We need the skin for the right outer wing panel of a 135 kg unmanned aircraft, 40 a year. Measure span from the panel's inboard end. The panel is 1,150 mm long. Its chord falls evenly from 378 to 270 mm, and the section is 16% thick with 3% camber throughout.

The skin is bonded to ribs at 0, 280, 560, 830 and 1,086 mm, to a stringer at 43% chord, and to a web along the aileron. The aileron hinge lies 85 mm ahead of the trailing edge; the web's flanges end 10 mm ahead of the hinge. The aileron's nose has a 14 mm radius about the hinge and turns 20° each way.

A flush servo cover sits in the lower face. From span 400 on the hinge line it reaches 53.5 mm inboard, 9.5 mm outboard, and from 23.5 to 88.5 mm forward. The frame is finished first, and the skin goes on over it. Air load reaches 1.4 kPa. Our rolls take 2 m; we have no press dies.

The section keeps its proportions as the chord shrinks, so the surface is very nearly a cone. Flat sheet can take that shape without stretching, which suits a brake and rolls and needs no die. I use one piece of 5052-H32, 0.5 mm thick, braked at the nose and rolled. It wraps the leading edge, so there is no seam where the air meets the wing.

The rear stays open along the whole span. That lets the skin slide over the finished frame from the narrow end. Both edges stop 7.7 mm ahead of the hinge: far enough back to cover the web's flanges, and far enough forward to leave the aileron's nose free to turn.

The servo opening is 64 x 66 mm with 5 mm corners, which leaves 0.5 mm round the cover. It is cut in the lower face only. Ribs, web and stringer stiffen the thin sheet, so it has no beads or folds of its own.

The model, in CadQuery:

```python
"""Right outer wing skin, drawn where it sits on the aircraft in plan, but with its chord plane at z = 0: x = 0 is the centre plane, the panel's inboard end lies at x = -1800, and the leading edge faces -y.
Spans in the code count from the centre plane, so the brief's span 0 is 1800 here. The left skin is drawn first, then mirrored."""

import math
import cadquery as cq

BUTT = 0.08
ROOT, TIP = 295, 2950
ROOT_EDGE, TIP_EDGE = 480, 555
ROOT_CHORD, TIP_CHORD = 520, 270
THICK, CAMBER = 0.16, 0.03
NOSE = 14
WING_BREAK = 1800
SKIN, EDGE = 0.5, 1.2
FLAP = 85
AILERON_HORN = 2200
SERVO_BAY = (-54, 10, -89, -23)  # from the hinge line at span AILERON_HORN, the brief's span 400


def station(s):
    """Leading edge and chord at span s."""
    t = (s - ROOT) / (TIP - ROOT)
    return ROOT_EDGE + t * (TIP_EDGE - ROOT_EDGE), ROOT_CHORD + t * (TIP_CHORD - ROOT_CHORD)


def naca(u, side):
    """Height of a NACA four-digit section, by chord."""
    half = 5 * THICK * (0.2969 * math.sqrt(u) - 0.126 * u - 0.3516 * u ** 2 + 0.2843 * u ** 3 - 0.1036 * u ** 4)
    return CAMBER * (1 - ((u - 0.4) / (0.4 if u < 0.4 else 0.6)) ** 2) + side * half


CHORD_STEPS = [(k / 16) ** 2 for k in range(17)]


def foil(s, side, inset=0.0):
    """Points (y, z) of one face from the leading to the trailing edge."""
    edge, chord = station(s)
    sweep = (TIP_EDGE - ROOT_EDGE) / (TIP - ROOT)
    points = [(edge + inset * math.hypot(1, sweep), 0)]
    for u in CHORD_STEPS[1:]:
        slope = (naca(u + 1e-4, side) - naca(u, side)) / 1e-4
        ny, nz = -side * slope / math.hypot(1, slope), side / math.hypot(1, slope)
        dy, dz = (ny, nz) if u < 1 else (0, 1 / nz)
        shift = inset * math.hypot(1, sweep * ny)
        z = chord * naca(u, side) + side * EDGE / 2 * u
        points.append((edge + u * chord - dy * shift, z - dz * shift))
    return points


def hinge_plane(s):
    """In the chord plane, below the hinge line at span s: x along the hinge, y toward the trailing edge."""
    sweep = math.atan2(sum(station(TIP)) - sum(station(ROOT)), TIP - ROOT)
    origin = (s, sum(station(s)) - FLAP / math.cos(sweep), 0)
    return cq.Plane(origin, (math.cos(sweep), math.sin(sweep), 0), (0, 0, 1))


def plan_rect(s, x0, x1, y0, y1):
    """A rectangle in the chord plane, measured from the hinge line at span s."""
    return cq.Workplane(hinge_plane(s)).moveTo((x0 + x1) / 2, (y0 + y1) / 2).rect(x1 - x0, y1 - y0)


COVE = -0.55 * NOSE  # how far ahead of the hinge the skins end


def skin_section(s):
    outer, inner = (foil(s, 1, inset)[::-1] + foil(s, -1, inset)[1:] for inset in (0, SKIN))
    steps = list(range(len(outer)))
    return (
        cq.Workplane("YZ", origin=(s, 0, 0))
        .spline(outer, parameters=steps)
        .lineTo(*inner[-1])
        .spline(inner[::-1], parameters=steps)
        .close()
        .val()
    )


def make_left_outer_wing_skin():
    """One sheet round the leading edge."""
    start, end = WING_BREAK + 0.5, TIP
    sections = [skin_section(start + BUTT + (end - start - 2 * BUTT) * k / 5) for k in range(6)]
    sheet = cq.Workplane(obj=cq.Solid.makeLoft(sections))
    flap = plan_rect(start, -200, 2200, COVE, 200).extrude(100, both=True)
    # The opening in the skin through which a servo is changed
    window = plan_rect(AILERON_HORN, *SERVO_BAY).extrude(-100).edges("|Z").fillet(5)
    return sheet.cut(flap).cut(window)


def make_right_outer_wing_skin():
    return make_left_outer_wing_skin().mirror("YZ")


result = make_right_outer_wing_skin()
```
